- Closes one slot of a motor's stator, keeping the coil from coming out toward the rotor.
- Radii are from the motor's axis. The slot's mouth is 3 mm wide up to radius 55. It then widens to 10.8 mm at radius 56.5, and on outward between teeth with parallel sides.
- The coil, in its folded paper liner, begins at radius 57.8.
- The core is 166 mm long, with a 1 mm insulating disc on each end. The discs' slots are narrower than the core's: 3 mm wide up to radius 55.35, 10.3 mm at radius 56.8, and on outward parallel to the core's flanks. The liner stands 3 mm out of the core at both ends.
- It slides in lengthwise after winding; resin then fills the gaps.
- Class F winding heat, 155 C; it lies in the alternating field between the teeth.
- 54,000 a year, 18 per motor.

A wedge between the tooth tips must neither conduct nor carry flux, and must stay stiff at 155 C. Glass-filled PPS does this. The section is constant, so lengths are simply sawn from a profile.

The section follows the slot: 3 mm wide at the nose, flaring to 10.2 mm, then parallel for the last 1 mm. The flared flanks bear behind the tooth tips, so the wedge cannot pass the 3 mm mouth. It is 2.45 mm thick and ends at radius 57.8, where the liner begins.

In the core, between 0.3 and 0.5 mm is left to the flanks, for sliding in and for the resin that bonds it. The end discs fit closer: under 0.05 mm at the flared flanks and 0.05 to 0.2 mm at the parallel ones. So the profile's section may come out under its drawn size but not over it, and the sawn ends must be free of burrs. At 172 mm it is as long as the liner and covers the coil past both end discs.

The part in CadQuery (millimetres):

```python
"""Slot wedge."""

import math
import cadquery as cq

SHEETS = 332
SHEET_T = 0.5
CORE_L = SHEETS * SHEET_T
SLOTS = 18
SLOT_PITCH = 360 / SLOTS
TOOTH_W = 9
MOUTH_W = 3
MOUTH_R = 55
SHOULDER_R = 56.5
WEDGE_R = 57.8
LINER_CUFF = 3
RESIN_GAP = 0.3


def tan(degrees):
    return math.tan(math.radians(degrees))


def slot_half(x, tooth=TOOTH_W):
    """Half the width of a slot between parallel teeth, x from the axis."""
    return x * tan(SLOT_PITCH / 2) - tooth / 2 / math.cos(math.radians(SLOT_PITCH / 2))


def both_sides(half):
    return half + [(x, -y) for x, y in half[::-1]]


WEDGE = both_sides([
    (MOUTH_R + RESIN_GAP + 0.05, -MOUTH_W / 2),
    (SHOULDER_R + RESIN_GAP, RESIN_GAP - slot_half(SHOULDER_R)),
    (WEDGE_R, RESIN_GAP - slot_half(SHOULDER_R)),
])
WEDGE_L = CORE_L + 2 * LINER_CUFF

wedge = cq.Workplane("XY").polyline(WEDGE).close().extrude(WEDGE_L)

result = wedge
```
